Every finger joint of a robot hand turns on a pivot through a fork and a tongue.

- Fork: 12.8 mm over its ears, 8.4 mm between them. Its hole is 2.5 mm, but 2.0 mm for the last 0.6 mm of the far ear.
- Tongue: 8.2 mm wide, with a reamed 2.5 mm hole. It must keep turning freely.
- At the outer joint a spring's hook also bears on the pivot's bare middle.
- Worst load: 1,000 N across the pivot, shared by both ears.
- Neighbouring fingers are close, so no more than 1 mm may stand out on either side.
- It must not work loose over 250,000 bends, yet a repairer must be able to remove it with a drill.
- 4,000 a year.

A plain rivet would draw the fork together and pinch the joint. So this one has a shoulder: a 2.46 mm shank, 12.2 mm long, that stops on the step in the far ear. Only a 1.96 mm tail goes on through the last 0.6 mm, and it is rolled over that ear alone.

The tail is hollow, 1.3 mm inside, so it rolls outward with little force and leaves a centre for the repairer's drill. Its rolled rim is 2.8 mm across and 0.3 mm high. The head at the other end is 3.8 mm by 0.5 mm. Both stay within the 1 mm allowed.

In double shear 1,000 N gives 1,000 / (2 x 4.75 mm²) = 105 MPa. Bright-drawn 304 yields at about 400 MPa and still stretches enough to be rolled, which a hardened pin would not. Bending goes just past that yield if the load spreads over the 2.2 mm ear: at the tongue's edge it is 500 N x 1.2 mm / 1.46 mm³ = 410 MPa, and farther in it is more. The pivot may take a set, so it needs a proof test at 1,000 N, after which the joint must still turn freely. It is turned from bar with a straight tail, which stands about 0.8 mm out of the ear until it is rolled.

The part in CadQuery (millimetres):

```python
"""Finger rivet as set, with its tail rolled over. It is turned with a straight tail."""

import cadquery as cq

FINGER_W = 12.8
PIVOT_D = 2.5

RIVET_PLAY, RIVET_HEAD_D, RIVET_HEAD_H = 0.04, 3.8, 0.5
RIVET_TAIL_D, RIVET_TAIL_L, RIVET_HOLLOW_D, RIVET_HOLLOW_SUNK, RIVET_ROLL_D, RIVET_ROLL_H = 2, 0.6, 1.3, 0.2, 2.8, 0.3


def pin_head(r):
    """The half section of a pin's head, which lies below z = 0."""
    head = RIVET_HEAD_D / 2
    return [(head - 0.3, -RIVET_HEAD_H), (head, 0.3 - RIVET_HEAD_H), (head, 0), (r, 0)]


def rivet_shank(grip):
    r, tail = (PIVOT_D - RIVET_PLAY) / 2, (RIVET_TAIL_D - RIVET_PLAY) / 2
    return [*pin_head(r), (r, grip - RIVET_TAIL_L), (tail, grip - RIVET_TAIL_L)]


grip = FINGER_W

shank, hollow, roll, top = rivet_shank(grip), RIVET_HOLLOW_D / 2, RIVET_ROLL_D / 2, grip + RIVET_ROLL_H
result = (
    cq.Workplane("XZ")
    .polyline([(0, -RIVET_HEAD_H), *shank, (shank[-1][0], grip), (roll, grip)])
    .lineTo(roll, top - 0.2)
    .tangentArcPoint((roll - 0.2, top), relative=False)
    .lineTo(hollow, top)
    .lineTo(hollow, grip - RIVET_HOLLOW_SUNK)
    .lineTo(0, grip - RIVET_HOLLOW_SUNK)
    .close()
    .revolve(360, (0, 0, 0), (0, 1, 0))
)
```
